Six loose wires pass through the middle of a robot joint whose motor shaft spins at 2,000 rpm. They need a still wall round them, turning only with the joint's output, and a clear bore of at least 17 mm.

Measured from the output flange's face, along the axis:
- 1.5 to 12.2: seat in the aluminium flange, 19.96 mm across; the only fixing.
- 22.9 to 26.9: a shaft seal for a 20 mm shaft, spinning with the motor shaft, keeps gear grease in.
- 130.5 to 134.5: a 20 × 27 × 4 ball bearing steadies the free end.
- 140.6 to 147.6: hub of a magnet ring for the angle sensor, bore 20.04 mm. It stops on the end at 147.6.

The motor shaft's bore is 21 mm. Loads are slight. We need 6,000 a year.

One outside diameter serves all four neighbours, so this can be a plain length of tube with no steps. I cut it from 304 stainless tube, face it to 146.1 mm and grind the outside centreless to 19.99 mm. That gives a 0.03 mm press in the flange, a smooth track for the seal and a close seat for bearing and magnet hub.

The seal's lip rubs at π × 0.02 × 2,000 / 60 = 2.1 m/s. Stainless steel needs no plating that could wear through there, and this grade hardly disturbs the magnet's field. But bare 304 is too soft for the lip: it has about 200 HV, and a seal's track should have 45 HRC, about 450 HV. The lip would wear a groove in it and let grease past. So I have the tube carburised at low temperature after grinding, at least 0.02 mm deep: that gives over 900 HV, hardly changes the size and leaves the steel non-magnetic. It isn't ground again, as that would take the thin hard skin off.

A 1 mm wall leaves an 18 mm bore for the wires, and 0.5 mm all round to the spinning shaft. Chamfers of 0.3 mm at the flange end and 0.4 mm at the other lead the tube into its seat and through seal and bearing.

The part in OpenSCAD (millimetres):

```openscad
// Large cable tube.

$fn = 96;

LEAD_IN = 0.4;
CLOSE_FIT = 0.005;  // off the tube's outside radius
WEAR_CHAMFER = 0.3;
REAR_T = 4.5;
LIP = 1.5;
STANDOFF_H = 22;
BOARD_T = 1.6;
STEADY_W = 4;
RING_Z = 2.5;
RING_H = 7;

rim = 4;
groove = 7;
spline_w = 14;
race_w = 23;
brim = 4;
plate_t = 4;
stack = 34;
end_turn = 8;
tube_t = 1;
steady = [20, 27, STEADY_W];

// z runs from the output face to the lid
spline_z = rim + groove;
race_z = spline_z + spline_w;
plate_z = race_z + race_w + brim;
floor_z = plate_z + plate_t;
stack_z = floor_z + 1.5 + end_turn;
coil_top = stack_z + stack + end_turn;
sleeve_z = coil_top + 2.5;
deck_z = sleeve_z + REAR_T;
tube_r = steady[0] / 2;
board_z = deck_z + STANDOFF_H;
board_top = board_z + BOARD_T;
tube_top = board_top + RING_Z + RING_H;

// Ground outside, then carburised for the seal's lip: it is pressed into the output flange, and the inner seal and its own bearing run on it
module cable_tube() {
    bore = tube_r - tube_t;
    outside = tube_r - CLOSE_FIT;
    rotate_extrude()
        polygon([
            [bore, LIP],
            [outside - WEAR_CHAMFER, LIP],
            [outside, LIP + WEAR_CHAMFER],
            [outside, tube_top - LEAD_IN],
            [outside - LEAD_IN, tube_top],
            [bore, tube_top]
        ]);
}

cable_tube();
```
